In a small robot linkage, one pivot also has to carry a balancing spring. Distances run along the pivot's axis, outward from the face of the inner link's lug.

- Lug: 3 mm hole; the pin may enter 4.8 mm and is locked there by an M2 set screw.
- 0 to 1: shim ring, 3 mm bore.
- 1 to 4: ball bearing, 3 mm bore, inner ring 4.3 mm outside. The pin must clamp this ring and touch nothing else.
- 5.1 to 13.1: nylon sleeve, 4.3 mm bore, on which the spring's coil sits.
- 14 to 17: a cheek of the inner link with a 4.3 mm hole. The pin goes in through it.
- Loads: 30 N at the bearing, 45 N at the coil's middle.
- The bearing slides on in assembly and must not shake.
- Four a year.

One pin can be both axle and arbor if it has a long head. I turn it from 420 stainless, harden it and grind the shank, because a bearing's fit needs a hard, exact surface.

The shank is 2.99 mm and 8.8 mm long: through bearing and shim, then 4.8 mm into the lug. The head is 4.26 mm. It passes the cheek's 4.3 mm hole, carries the sleeve, and its shoulder stays within the inner ring, so it clamps that ring alone. At 13 mm long it ends flush with the cheek's outer face.

The cheek thus supports the far end. Even without that help, the shank sees 45 × 9.1 + 30 × 2.5 = 485 N mm at the lug, which is 185 MPa and well below what the hardened steel bears. Both ends have a 0.3 mm chamfer to lead the pin in.

CAD program (OpenSCAD, mm):

```openscad
// Arbor pin. z runs outward along the pivot's axis from the head's shoulder, which lies 4 mm outside the lug's face.

$fn = 96;

LEAD = 0.3;  // lead-in chamfer of seats and shaft ends
SLIP = 0.04;  // play of the head in the cheek's hole

CHEEK = 3;
GAP = 1;
NARROW = 9.5;
WIDE = NARROW + GAP + CHEEK;
PIN_D = 3;
PIN_GRIP = 4.8;
PIN_SHANK = PIN_D - 0.01;  // hardened and ground; slides into bearing and link
PIN_L = CHEEK + GAP + PIN_GRIP;
ROD_Y = -8.5;  // the lug's middle, from the inner link's mid-plane
ROD_HALF = 5;  // the lug's half width
ARBOR = [4.3, 8, 8];  // bore, outside and length of the coil's sleeve, which rides on the pin's long head
head_d = ARBOR[0] - SLIP;
head_l = WIDE - ROD_Y - ROD_HALF - GAP - CHEEK;

module pin() {
    shank_r = PIN_SHANK / 2;
    head_r = head_d / 2;
    rotate_extrude()
        polygon([
            [0, -PIN_L],
            [shank_r - LEAD, -PIN_L],
            [shank_r, -PIN_L + LEAD],
            [shank_r, 0],
            [head_r, 0],
            [head_r, head_l - LEAD],
            [head_r - LEAD, head_l],
            [0, head_l]
        ]);
}

pin();
```
